Please design the back and sides of an outdoor meter socket, 100,000 a year. Measure from the back's outer face, the vertical centre line and the bottom edge. The box is 330 mm wide. A separate floor closes it below; a roof rests on its top edges, 327.8 mm up at the back and falling 1 degree forward, with a skirt that reaches 2.4 mm behind the back. The cover's inner face is 124 mm forward. Its side flanges are 1.5 mm thick, 329.2 mm over their outsides, and reach back to 112.5 mm; they should sit flush with the sides.

The interior stands on two feet 70 mm tall, 6.5 mm forward, with M5 screws 165 mm up, 24 mm left and 124 mm right. Screw tails reach 5.8 mm behind the feet. The interior takes a 400 N push and is earthed here. Conduits of 1-1/2 or 2 in may leave 47 mm up, through the back 50 mm right or the right side 59 mm forward. Quarter-inch wall screws hold the back 3 mm clear of the wall.

One sheet folded to a U leaves no seam at the back for rain. I stamp it from 1.52 mm galvanised steel, which justifies its tools at this volume, and powder coat it.

The sides step in 3.4 mm from 108 mm forward, so the cover's flanges lie flush. Two ribs pressed 5 mm forward carry the interior's feet. They also keep the 5.8 mm screw tails inside the back, with clinch nuts behind. Their faces are masked from paint for the earth path.

Four domes 9 mm high hold the back off the wall. Domes of 4 mm would meet the 3 mm asked, but not the 6 mm (1/4 in) of airspace that NEC 312.2 requires behind a metal meter enclosure outdoors, and they would leave the roof's skirt only 1.6 mm; now the skirt stands 6.6 mm clear. The domes are 27 mm across the top, so that the sheet stretches by 17% on average from centre to foot; 12 mm tops at this height would take 25%. Each dome has a 7.9 mm slug sheared 1.2 mm outward, so a mounting point stays closed until its slug is driven out. The conduit entries are concentric 50 and 63 mm rings, cut through except for narrow ties. Dimples 0.25 mm high along the lower edges bridge the play to the floor and concentrate the welding current. Brushing before painting breaks the front and bottom edges by 0.2 mm.

CAD program (CadQuery, mm):

```python
"""Body."""

from math import radians, tan
import cadquery as cq

WIDTH, HEIGHT, DEPTH = 330, 330, 125.5
T = 1.52  # 16 gauge; the inner bend radius is the same
BEND = 2 * T  # outer bend radius
FRONT = DEPTH - T
EDGE_BREAK = 0.2  # the panels' cut edges are brushed by hand before painting
STEP_X, STEP = 108, 3.4  # the sides step in under the cover
BOSS_D, BOSS_H, BOSS_R = 27, 9, 4.5  # domes that hold the box, and the roof's skirt, 6 mm or more off the wall
BOSS_Y, BOSS_ZS = 133.5, (51.5, 286)
SLUG_D, SLUG_H = 7.9, 1.2  # a 5/16 in knockout, part-sheared outward in each dome, for a 1/4 in screw
WELD_D, WELD_H = 5, 0.25  # weld dimples span the play in the laps
WELD_XS = (9, 98)
WELD_EDGE = 7
BACK_WELDS = (-110, 0, 110)  # hold the bottom wall along the back
PAD_W, PAD_L, PAD_H, PAD_Y, CLINCH_HOLE = 16, 70, 5, 74, 6.4  # ribs that seat the interior's feet
METER_Y, METER_Z = 50, 165  # leaves the supply cables a gutter on the left
KNOCKOUT_X = 59
KNOCKOUT_Z = 47
WALL_RINGS = (50, 63)
TIES, CUT = ((2, 2.5), (2, 4), (1, 18)), 0.1  # number and width of the ties on the slug and on each ring round it
ROLL_W, ROLL_H = 0.2, 0.12  # the punch rolls the rings' edges over
FALL, CAP_SEAT = 1, 3.3  # degrees that the cap falls to the front; from its top down to the walls' edge
SLOPE = tan(radians(FALL))
WALL_H = HEIGHT - CAP_SEAT + DEPTH / 2 * SLOPE  # at the back
WALL_TOP = cq.Plane((0, 0, WALL_H), xDir=(1, 0, -SLOPE), normal=(SLOPE, 0, 1))
SIDES = (-1, 1)
BOSSES = [(s * BOSS_Y, z) for s in SIDES for z in BOSS_ZS]
PADS = [(METER_Y + s * PAD_Y, METER_Z) for s in SIDES]
WELDS = [(x, s) for x in WELD_XS for s in SIDES]


def both(half):
    """A symmetric run of points from its right half."""
    return [(-u, v) for u, v in reversed(half)] + half


def trough(inset, convex, concave):
    """Solid block within the back and sides, inset from their outer faces, with its bends rounded."""
    side = WIDTH / 2 - inset
    shift = (T / 2 - inset) * tan(radians(22.5))  # of the step's corners, from those of the middle line
    half = [
        (side, inset),
        (side, STEP_X + shift),
        (side - STEP, STEP_X + STEP + shift),
        (side - STEP, FRONT),
    ]
    return (
        cq.Workplane("YX")
        .polyline(both(half))
        .close()
        .extrude(-WALL_H)
        .edges("|Z")
        .filter(lambda e: e.Center().x < STEP_X + STEP / 2)
        .fillet(convex)
        .edges("|Z")
        .filter(lambda e: STEP_X + STEP - 1 < e.Center().x < FRONT - 1)
        .fillet(concave)
    )


def place(tool, at, way):
    """Puts a tool drawn on XY on the sheet's face, with its x along the height of the box."""
    face = cq.Plane(at, xDir=(0, 0, 1), normal=way)
    return cq.Workplane(obj=tool.val().moved(face.location))


def emboss(sheet, at, way, d, h, r=0, length=0):
    """Presses a flat-topped boss, or with a length a rib, with 45 degree walls out of the sheet's face."""
    if length:
        outline = cq.Workplane().slot2D(length + 2 * h, d + 2 * h)
    else:
        outline = cq.Workplane().circle(d / 2 + h)
    punch = outline.extrude(h, taper=45)
    form = punch.edges(">Z").fillet(r) if r else punch
    return sheet.union(place(form, at, way)).cut(place(punch.translate((0, 0, -T)), at, way))


def knockout(sheet, at, way, rings):
    """Concentric rings, sheared right through but for their ties, and pressed back flush."""
    flank = [(CUT / 2 + ROLL_W, 0), (CUT / 2, -ROLL_H), (CUT / 2, ROLL_H - T), (CUT / 2 + ROLL_W, -T)]
    for d, (count, tie) in zip(rings, TIES):
        ties = cq.Workplane().polarArray(d / 2, 0, 360, count).box(BEND, tie, 2 * BEND)
        ring = (
            cq.Workplane("XZ")
            .polyline([(d / 2 - u, v) for u, v in both(flank)])
            .close()
            .revolve(360, (0, 0, 0), (0, 1, 0))
            .cut(ties)
        )
        sheet = sheet.cut(place(ring, at, way))
    return sheet


# Back and sides, with all that is pressed into them
body = (
    trough(0, BEND, T)
    .cut(trough(T, T, BEND))
    .edges("<Z or >Z or >X")
    .filter(lambda e: abs(e.Length() - T) > 0.01)
    .chamfer(EDGE_BREAK)
)
body = body.cut(cq.Workplane(WALL_TOP).rect(3 * DEPTH, 2 * WIDTH).extrude(10))

for y, z in BOSSES:
    body = emboss(body, (0, y, z), (-1, 0, 0), BOSS_D, BOSS_H, BOSS_R)
slugs = cq.Workplane("YZ", origin=(-BOSS_H, 0, 0)).pushPoints(BOSSES).circle(SLUG_D / 2).extrude(-SLUG_H)
sockets = (
    cq.Workplane("YZ", origin=(T - BOSS_H, 0, 0))
    .pushPoints(BOSSES)
    .circle((SLUG_D - CUT) / 2)
    .extrude(-SLUG_H)
)
body = body.union(slugs).cut(sockets).edges("<X").fillet(SLUG_H / 2)

for y, z in PADS:
    body = emboss(body, (T, y, z), (1, 0, 0), PAD_W, PAD_H, length=PAD_L)
for x, s in WELDS:
    body = emboss(body, (x, s * (WIDTH / 2 - T), WELD_EDGE), (0, -s, 0), WELD_D, WELD_H)
for y in BACK_WELDS:
    body = emboss(body, (T, y, WELD_EDGE), (1, 0, 0), WELD_D, WELD_H)

body = body.cut(cq.Workplane("YZ").pushPoints(PADS).circle(CLINCH_HOLE / 2).extrude(T + PAD_H))
body = knockout(body, (T, METER_Y, KNOCKOUT_Z), (1, 0, 0), WALL_RINGS)
body = knockout(body, (KNOCKOUT_X, WIDTH / 2 - T, KNOCKOUT_Z), (0, -1, 0), WALL_RINGS)

result = body
```
